- Covers the pivot end of a handbrake lever and meets the grip in a neat joint. It moves with the lever.
- Datum: pivot; X along the grip, Y up, Z right, in mm.
- Lever arm: a steel channel 14 wide and 20.7 high leaves through the front at X 169, centred on Y 74.5.
- Further back, the arm's 3 mm upper flange offers a straight seat from (34, 53), rising 23.5° forward for 58 mm. Behind that it runs level at Y 53, back to X 12. Between X 54 and 76 its edge stands out to Z 9.5.
- Under the channel, at X 189, Z 1.5, stands a 7 mm steel sleeve, 2.5 mm long, with a screw head below it. The cover must not be clamped.
- The grip starts at X 169, on a joint leaning 20°, its top rearward. There the grip is 31 wide and reaches from Y 55 to Y 92.
- Through 36° of swing it must clear brackets that reach 18.5 mm from the centre plane where it passes them.
- At most 75 mm wide. Dark grained trim, -30 to 80 °C; 300,000 a year.

It is a cover, so polypropylene with a 2.5 mm wall will do, in an impact grade because a parked car freezes. Under the neck the wall grows to almost 7 mm, so that the core draws. That spot cools slowest and can sink under the smooth band. If it shows, pockets in the joint face, hidden by the grip, will thin it, at the cost of a second slide.

The shape follows from one core. The inside draws rearward along the arm's own 23.5° seat, and the sides open 4° toward the hem. That gives draft and also the width to clear the brackets. Two mould halves form the outside with its raised ribs, and one slide forms the inside.

Two places hold it. At the front, the neck's opening fits the channel with 0.1 mm of play, and a tongue reaches under the channel. The tongue is slotted 7.2 mm round the steel sleeve and is 2.3 mm thick, so the screw traps it but never squeezes it. At the rear, a keel stands on the flange's level end and two cheeks straddle its rising part. One cheek has a 1.1 mm barb that snaps under the projecting edge.

Two grooves set off a smooth band at the neck, so the joint with the grip looks intended.

CAD program (FreeCAD, mm):

```python
"""Shroud."""

import FreeCAD as App
import Part
from FreeCAD import Vector
from math import atan2, cos, degrees, dist, radians, sin, tan

ARM_T = 3
PLAY = 0.1
WEB_Z = -4


def polar(r, angle, about=(0, 0)):
    return about[0] + r * cos(radians(angle)), about[1] + r * sin(radians(angle))


def bearing(a, b):
    return degrees(atan2(b[1] - a[1], b[0] - a[0]))


GRIP_Y, ARM_END = 74.5, 250
CHANNEL_Z = ARM_T - WEB_Z
CHANNEL_TIP, CHANNEL_TAPER = 9.5, 0.6  # half its height at the tip
RAIL_AT = (35, 50)
RAIL_RISE = 23.5
EAR_Z = 9.5
GRIP_SCREW_AT = (189, 1.5)


def channel_half(x):
    return CHANNEL_TIP + (ARM_END - x) * tan(radians(CHANNEL_TAPER))


WALL = 2.5
NECK_X, BAND_END, BAND_DEPTH, NECK_SLANT, NECK_HALF = 162.5, 169, 0.1, 20, 15.5
SHROUD_LEAN, LEAN_WAY = 4, 225  # its sides open toward the hem
SHROUD_ROWS = [((170, 92), (182, 56.5), 13, 15), ((152, 91.3), (163, 53), 13, 14), ((128, 89.8), (147, 44.5), 14, 14),
               ((100, 88.3), (134, 31.5), 15, 14), ((67, 86.5), (127.8, 16), 17, 15), ((35, 82), (127, -1), 18, 15),
               ((5, 72.5), (125.8, -18), 16.5, 14), ((-24, 61), (123, -34), 14, 13), ((-55, 49), (116.5, -51), 11, 12)]
HEM = [(-140, 66.5), (-5, 40.5, 80), (27, 29.5, 60), (79, -15, 8), (93, -10, 5), (98, -18, 6), (95, -27, 1), (108, -38, 30), (190, -90.5),
       (190, -180), (-140, -180)]
RIBS = [((-56, 52.3), (42.5, 33.3), 2), ((42.5, 33.3), (106.5, -7), 1.8), ((46, 40.5), (40, 25.5), 2.4), ((93.5, 31.5), (81, -4), 2.4)]
RIB_W = 4.6
RIB_POINT, GROOVE_W, GROOVE_DEPTH = 9, 1, 0.8
DRAFT, TONGUE_END, CHEEK_T, CHEEK_BARB = 0.5, 197, 1.6, 1.1
SPACER_D = 7
GRIP_ROWS = [(155, 53, 92, NECK_HALF), (200, 56.7, 91.3, 14.9), (250, 58.5, 90.3, 14.2), (305, 59.5, 89, 13.4)]  # x, belly, back, half width
CREASE, CROWN = 8.5, 0.4  # how far the crease lies under the grip's back, and how full the back is


def outline(corners, z=0):
    """A wire through corners, each rounded by its third number."""
    points = [Vector(c[0], c[1], z) for c in corners]
    bends = []  # start, middle and end of each corner's arc
    for k, corner in enumerate(corners):
        p = points[k]
        if len(corner) == 3:
            r = corner[2]
            u = (points[k - 1] - p).normalize()
            v = (points[(k + 1) % len(points)] - p).normalize()
            half = u.getAngle(v) / 2
            middle = p + (u + v).normalize() * (r / sin(half) - r)
            bends.append((p + u * (r / tan(half)), middle, p + v * (r / tan(half))))
        else:
            bends.append((p, p, p))
    edges = []
    for k, (start, middle, end) in enumerate(bends):
        edges.append(Part.makeLine(bends[k - 1][2], start))
        if len(corners[k]) == 3:
            edges.append(Part.Arc(start, middle, end).toShape())
    return Part.Wire(edges)


def prism(corners, z0=-50, z1=50):
    return Part.Face(outline(corners, z0)).extrude(Vector(0, 0, z1 - z0))


def grown(corners, by):
    """Anticlockwise corners, with every side moved out."""
    moved = []
    for k, corner in enumerate(corners):
        p = Vector(*corner)
        u = (p - Vector(*corners[k - 1])).normalize()
        v = (Vector(*corners[(k + 1) % len(corners)]) - p).normalize()
        m, n = Vector(u.y, -u.x, 0), Vector(v.y, -v.x, 0)
        p = p + (m + n) * (by / (1 + m.dot(n)))
        moved.append((p.x, p.y))
    return moved


def drafted(corners, height, draft):
    """A prism up from z = 0 whose sides lean out by draft."""
    top = grown(corners, height * tan(radians(draft)))
    return Part.makeLoft([outline(corners), outline(top, height)], True, True)


def both_sides(shape):
    return shape.fuse(shape.mirror(Vector(0, 0, 0), Vector(0, 0, 1)))


def slot(a, b, width, height, taper):
    """A bar with round ends about a and b that narrows upward."""
    half, r = dist(a, b) / 2, width / 2
    top_r = r - height * tan(radians(taper))
    up = Vector(0, 0, 1)
    end = Part.makeCone(r, top_r, height, Vector(0, half, 0), up, 180)
    other_end = end.rotated(Vector(0, 0, 0), up, 180)
    profile = Part.makePolygon([Vector(-r, -half, 0), Vector(r, -half, 0), Vector(top_r, -half, height),
                                Vector(-top_r, -half, height), Vector(-r, -half, 0)])
    bar = Part.Face(profile).extrude(Vector(0, 2 * half, 0))
    middle = Vector((a[0] + b[0]) / 2, (a[1] + b[1]) / 2, 0)
    whole = bar.multiFuse([end, other_end]).removeSplitter()
    return whole.rotated(Vector(0, 0, 0), up, bearing(a, b) - 90).translated(middle)


def bezier(poles):
    curve = Part.BezierCurve()
    curve.setPoles(poles)
    return curve.toShape()


def section(back, belly, deep_back, deep_belly, half, crown=1):
    """A section that stands across two points: rounded at both, half(point) wide between. A crown under 1 leaves a crease."""
    back, belly = Vector(*back), Vector(*belly)
    up = (back - belly).normalize()
    side = lambda p, share: p + Vector(0, 0, share * half(p))
    a, b = back - up * deep_back, belly + up * deep_belly
    c, d = back + up * (deep_back / 3), belly - up * (deep_belly / 3)
    return Part.Wire([
        bezier([side(a, 1), side(c, crown), side(c, -crown), side(a, -1)]),
        Part.makeLine(side(a, -1), side(b, -1)),
        bezier([side(b, -1), side(d, -1), side(d, 1), side(b, 1)]),
        Part.makeLine(side(b, 1), side(a, 1)),
    ])


def slanted(x0, x1):
    """The corners between two slanted cuts across the grip's axis."""
    corners = (x0, 180), (x1, 180), (x1, -70), (x0, -70)
    return [(x + tan(radians(NECK_SLANT)) * drop, GRIP_Y - drop) for x, drop in corners]


def between(x0, x1):
    return prism(slanted(x0, x1))


def grip_body(inset=0):
    wires = [section((x, back - inset), (x, belly + inset), CREASE - 0.5 * inset, 13 - inset, lambda p: half - inset, CROWN)
             for x, belly, back, half in GRIP_ROWS]
    return Part.makeLoft(wires, True, False, False, 8)


def shroud_half(p):
    return NECK_HALF + tan(radians(SHROUD_LEAN)) * (Vector(*p) - Vector(NECK_X, GRIP_Y, 0)).dot(Vector(*polar(1, LEAN_WAY)))


def shroud_body(inset=0):
    wires = []
    for k, (back, front, deep_back, deep_front) in enumerate(SHROUD_ROWS):
        back, front = Vector(*back), Vector(*front)
        up = (back - front).normalize()
        under_neck = {0: 3.9, 1: 1.5}.get(k, 1.15)  # the wall thickens there, so that the core draws
        wires.append(section(back - up * (inset * (1 if k < 3 else 1.2)), front + up * (inset * under_neck), deep_back - inset, deep_front - inset,
                             lambda p: shroud_half(p) - inset))
    return Part.makeLoft(wires, True, False, False, 8)


def rib(a, b, height):
    """A round-crested rib on both sides of the shroud."""
    lean = Vector(*polar(tan(radians(SHROUD_LEAN)), LEAN_WAY))
    above = Part.makeBox(400, 400, 60, Vector(-200, -200, 0))
    above.Placement = App.Placement(Vector(*a, shroud_half(a) + height), App.Rotation(Vector(0, 0, 1), Vector(0, 0, 1) - lean))
    body = slot(a, b, RIB_W, 35, 0.7).cut(above)
    crest = max(body.Faces, key=lambda f: f.CenterOfMass.z)
    return both_sides(body.makeFillet(1.7, crest.Edges))


def rib_point(a, b, height):
    """The rib runs out in a point, on both sides of the shroud."""
    root, tip = (Vector(*p, shroud_half(p) + height - RIB_W / 2) for p in (b, polar(RIB_POINT, bearing(a, b), b)))
    cone = Part.makeCone(RIB_W / 2 - PLAY, 0.7, RIB_POINT, root, tip - root)
    return [cone, cone.mirror(Vector(0, 0, 0), Vector(0, 0, 1))]


def neck():
    """The smooth band between its two grooves. A tongue lies under the arm, round the grip screw's sleeve and just clear of its head"""
    x, z = GRIP_SCREW_AT
    clear = GRIP_Y - channel_half(x) - WALL + 2 * PLAY
    under = lambda x: (x, GRIP_Y - channel_half(x))
    r = SPACER_D / 2 + PLAY
    sleeve = Part.Face(Part.Wire([
        Part.Arc(Vector(x - r, 0, z), Vector(x, 0, z - r), Vector(x + r, 0, z)).toShape(),
        Part.makeLine(Vector(x + r, 0, z), Vector(x + r, 0, z + 10)),
        Part.makeLine(Vector(x + r, 0, z + 10), Vector(x - r, 0, z + 10)),
        Part.makeLine(Vector(x - r, 0, z + 10), Vector(x - r, 0, z)),
    ])).extrude(Vector(0, GRIP_Y, 0))
    tongue = prism([under(BAND_END + 2), under(TONGUE_END), (TONGUE_END, clear), (BAND_END + 3, clear)], z - 7, z + 5)
    grooves = both_sides(drafted(slanted(NECK_X - 1, BAND_END), 20, -DRAFT))
    band = both_sides(drafted(slanted(NECK_X + GROOVE_W, BAND_END - GROOVE_W), 20, -DRAFT))
    return (
        tongue.cut(sleeve)
        .fuse(grip_body(GROOVE_DEPTH).common(grooves))
        .fuse(grip_body(BAND_DEPTH).common(band))
    )


def shroud_outside():
    return (
        neck()
        .fuse(shroud_body().common(between(-120, NECK_X)))
        .multiFuse([rib(*r) for r in RIBS])
        .multiFuse(rib_point(*RIBS[1]))
    )


def saddle():
    """Three ribs under the back: a keel stands on the arm's upper flange, and two cheeks straddle it, one with a barb under the ear"""
    ahead, down = Vector(*polar(1, RAIL_RISE)), Vector(*polar(1, RAIL_RISE - 90))
    on_rail = lambda along: App.Placement(Vector(*polar(ARM_T, RAIL_RISE + 90, polar(along, RAIL_RISE, RAIL_AT))),
                                          App.Rotation(Vector(0, 0, 1), down, ahead, "ZXY"))
    far, near, barb = -CHANNEL_Z - 0.4, EAR_Z + 0.2, ARM_T + 0.25  # their draft closes these gaps further forward
    ribs = [(-17, [(1.2, -35), (1.2 + CHEEK_T, -35), (1.2 + CHEEK_T, -3), (1.2, -3)]),
            (20, [(far - CHEEK_T, -35), (far, -35), (far, 8), (far - CHEEK_T, 8)]),
            (20, [(near, -35), (near + CHEEK_T, -35), (near + CHEEK_T, 7), (near + 0.4, 7), (near - CHEEK_BARB, barb + 0.6), (near - CHEEK_BARB, barb), (near, barb)])]
    parts = []
    for along, corners in ribs:
        part = drafted(corners, 120, DRAFT)
        part.Placement = on_rail(along)
        parts.append(part)
    return parts[0].multiFuse(parts[1:]).cut(prism([(0, 0), (RAIL_AT[0], 0), (RAIL_AT[0], RAIL_AT[1] + ARM_T), (0, RAIL_AT[1] + ARM_T)]))


def shroud_room():
    """The inside, and the opening in the neck's end wall that fits the arm. Both draw along the arm's rail."""
    half, slant = channel_half(BAND_END) + PLAY, tan(radians(NECK_SLANT))
    roof, sill = (BAND_END - WALL - half * slant, GRIP_Y + half), (BAND_END + half * slant, GRIP_Y - half)
    opening = prism([polar(d, RAIL_RISE, p) for p, d in ((sill, -4), (sill, 4), (roof, 6), (roof, -1))], -CHANNEL_Z - PLAY, CHANNEL_Z + PLAY)
    return (
        shroud_body(WALL)
        .common(between(-120, BAND_END - WALL))
        .cut(saddle())
        .fuse(opening.common(between(NECK_X, BAND_END)))
    )


result = shroud_outside().cut(prism(HEM)).cut(shroud_room()).removeSplitter()
Part.show(result)
```
